- A sonar head swings between two blocks that hang on short posts under a deck beam. This part steadies one block against sideways knocks.
- Datum: the beam's flat underside, 60 mm wide.
- The block's upright inner face is free for welding around 140 mm below the datum: it begins at 120 mm, and from 156 mm down a plate of the sonar head swings 2.5 mm off it. The post's axis stands 20 mm outboard of this face. The block's middle lies 35 mm behind the beam's front edge. From the block inboard, the front 50 mm of the beam is free.
- Knock: 800 N sideways, 205 mm below the beam. One side may have to take it all.
- Deep sea water, 25 MPa; all parts are weldable aluminium.
- Two needed each year.

A diagonal turns the knock into push and pull, where the post alone would bend. At 45° it runs 140 mm up and 140 mm inboard, 198 mm along its axis.

The stay's line meets the post's axis 140 + 20 = 160 mm below the beam. Moments about the post's top give 800 x 205 / 160 = 1,025 N level, so 1,450 N along the stay. A 22 x 3 mm tube in 6061-T6 has 179 mm² and bears 8 MPa. The size is set by easy welding more than by strength.

Both ends are sawn at 45°, but the cuts lie at right angles to each other: one sits on the upright block, the other under the level beam. No coping is needed. The foot reaches 156 mm below the beam, where the head's plate swings only 2 mm from the tube. The weld under the foot is kept to 3 mm legs and dressed flat, which leaves 1 mm.

Two 6 mm cross holes, 40 mm from the ends, let the sea in and out, so the welded tube carries no pressure.

The model, in CadQuery:

```python
"""Sonar stay, along z: the origin is the middle of its foot on the block, the far end meets the beam's underside, and +x is the tube's lower side."""

import math
import cadquery as cq

DECK_Z = 550
BOX = 60
BRACE_WALL = 3
FLOOD_D, FLOOD_END = 6, 40  # the sea gets in here, so that the tube and its welds bear no pressure
DECK_LOW = DECK_Z - BOX / 2
SONAR_STAY_D = 22
SONAR_STAY_Z = 380


def cos(a):
    return math.cos(math.radians(a))


def tan(a):
    return math.tan(math.radians(a))


d = SONAR_STAY_D
length = (DECK_LOW - SONAR_STAY_Z) / cos(45)
wall = BRACE_WALL
leans = (-45, 45)

# side view of the stay between its two mitred ends, wider than the tube
side = (
    cq.Workplane("XZ")
    .polyline(
        [
            (-d, -d * tan(leans[0])),
            (d, d * tan(leans[0])),
            (d, length + d * tan(leans[1])),
            (-d, length - d * tan(leans[1])),
        ]
    )
    .close()
    .extrude(d, both=True)
)

flood_holes = (
    cq.Workplane("XZ")
    .pushPoints([(0, FLOOD_END), (0, length - FLOOD_END)])
    .circle(FLOOD_D / 2)
    .extrude(BOX / 2 + 1, both=True)
)

tube = (
    cq.Workplane("XY", origin=(0, 0, -d))
    .circle(d / 2)
    .circle(d / 2 - wall)
    .extrude(length + 2 * d)
    .intersect(side)
    .cut(flood_holes)
)

result = tube
```
